A wheel module of an underwater crawler tilts 12° each way on fixed 16 mm stainless pins, and this bearing carries one of its aluminium side plates on a pin. The plate has a 20 mm bore, 6 mm long, whose inner 2.4 mm is taken by another part; its outer face stands 4 mm from a fixed aluminium arch, and its edge is 14 mm below the pin's axis, close over the steel. Expect about 0.9 kN across the pin and 1.2 kN along it toward the arch, in sea water with grit and no grease; the plate must stay electrically insulated from pin and arch, and 80 bearings are needed a year.

Running wet, ungreased and insulating points to a polymer. Acetal hardly swells in water and turns cleanly from rod, which suits 80 a year.

One flanged piece does both jobs. The body is 20.09 mm, a 0.09 mm press in the bore, and 3.4 mm long, which leaves 0.2 mm before the neighbour. The flange fills the gap to the arch at 3.7 mm thick, so 0.3 mm of end play remains. Its 28 mm diameter ends level with the plate's edge, so it takes no ground clearance.

The 16.2 mm bore runs through body and flange. Less its lead-ins it bears over 6.3 mm: 900/(16 x 6.3) = 9 MPa. The flange's face has 383 mm², so the thrust makes 3 MPa. Both are modest for acetal that swings slowly.

The model, in CadQuery:

```python
"""Pivot bush."""

import cadquery as cq

PRESS = 0.09
LEAD = 0.5
ARCH_Y = 82
PIN_D, BUSH_D, BUSH_FLANGE_D, BUSH_PLAY = 16, 20, 28, 0.3
PIN_WASHER_SPIGOT = 2.4
PIN_RECESS = 4
SIDE_Y = 68
SIDE_T = 10

bore = PIN_D + 0.2
d = BUSH_D
length = SIDE_T - PIN_RECESS - PIN_WASHER_SPIGOT - 0.2
flange_d = BUSH_FLANGE_D
flange_t = ARCH_Y - SIDE_Y - SIDE_T - BUSH_PLAY

spigot = cq.Workplane("XY").circle((d + PRESS) / 2).extrude(-length).faces("<Z").edges().chamfer(LEAD)

result = (
    cq.Workplane("XY")
    .circle(flange_d / 2)
    .extrude(flange_t)
    .union(spigot)
    .faces(">Z")
    .workplane()
    .hole(bore)
    .faces(">Z")
    .edges(cq.selectors.RadiusNthSelector(0))
    .chamfer(LEAD)
    .faces("<Z")
    .edges(cq.selectors.RadiusNthSelector(0))
    .chamfer(0.3)
)
```
